Behind the front of a delivery robot's waist sits an infrared depth camera with three eyes, in the middle and 32 mm to each side. This part closes the openings it looks through. The waist is a 3 mm plastic band, about 167 mm in radius at the camera's height and slightly conical. It has a middle opening 24 mm wide and 26 high with 6 mm corners, and a wing on each side from 17 to 68 mm off the middle, growing from 16 to 30 mm in height, with corners of 5 mm at its inner end and 9 mm at its outer. From outside the camera should be hardly visible, and nothing may hold the window in view. Cleaning cloths and luggage rub past. We make 1,000 robots a year, with one in each.

Three loose panes would have to be aligned and glued one by one, so I join them on a common back plate. The plate is 1.5 mm thick, 146 mm wide and 38 high, which leaves a rim of about 4 to 5 mm round the wings to bond behind the band. A gap of 0.1 mm takes the adhesive.

From it three raised panes enter the openings with 0.2 mm of clearance all round, so they also locate the part. They stop 1 mm below the band's surface; a bag that rubs past touches the band first.

The material is a dark acrylic that passes infrared: the camera sees through it, while people see a black shape. Plate and panes follow the band's curve, which asks for a mould. The gate is on the plate's edge, hidden behind the band and away from the eyes.

The model, in CadQuery:

```python
"""Camera window. z is the waist's axis and counts up from the floor; the robot's front is toward -x."""

import math
import cadquery as cq

WALL = 3
BOND = 0.1
WAIST = ((172, 428), (166.5, 454), (164, 481))
CAMERA_Z = 452


def bell(points, depth):
    """The waist as a solid, depth under its skin and its top."""
    (r0, z0), (r1, z1), (r2, z2) = points
    slope = (r1 - r2) / (z2 - z1)
    inset = depth * math.hypot(1, slope)
    return (
        cq.Workplane("XZ")
        .moveTo(0, z0)
        .lineTo(r0 - inset, z0)
        .threePointArc((r1 - inset, z1), (r2 - inset + depth * slope, z2 - depth))
        .lineTo(0, z2 - depth)
        .close()
        .revolve(360, (0, 0), (0, 1))
    )


def bow_tie(less=0):
    """The three camera windows in the front of the waist."""
    plane = cq.Workplane("YZ", origin=(-140, 0, CAMERA_Z))
    middle = plane.rect(24 - 2 * less, 26 - 2 * less).extrude(-120).edges("|X").fillet(6)
    side = (
        plane.polyline([(17 + less, less - 8), (68 - less, less - 15), (68 - less, 15 - less), (17 + less, 8 - less)])
        .close()
        .extrude(-120)
        .edges("|X and <Y").fillet(5)
        .edges("|X and >Y").fillet(9)
    )
    return middle.union(side).union(side.mirror("XZ"))


panes = bow_tie(0.2).intersect(bell(WAIST, 1)).cut(bell(WAIST, WALL + 0.6))

window = (
    cq.Workplane("YZ", origin=(-130, 0, CAMERA_Z))
    .rect(146, 38)
    .extrude(-60)
    .edges("|X").fillet(4)
    .intersect(bell(WAIST, WALL + BOND))
    .cut(bell(WAIST, WALL + 1.6))
    .union(panes)
)

result = window
```
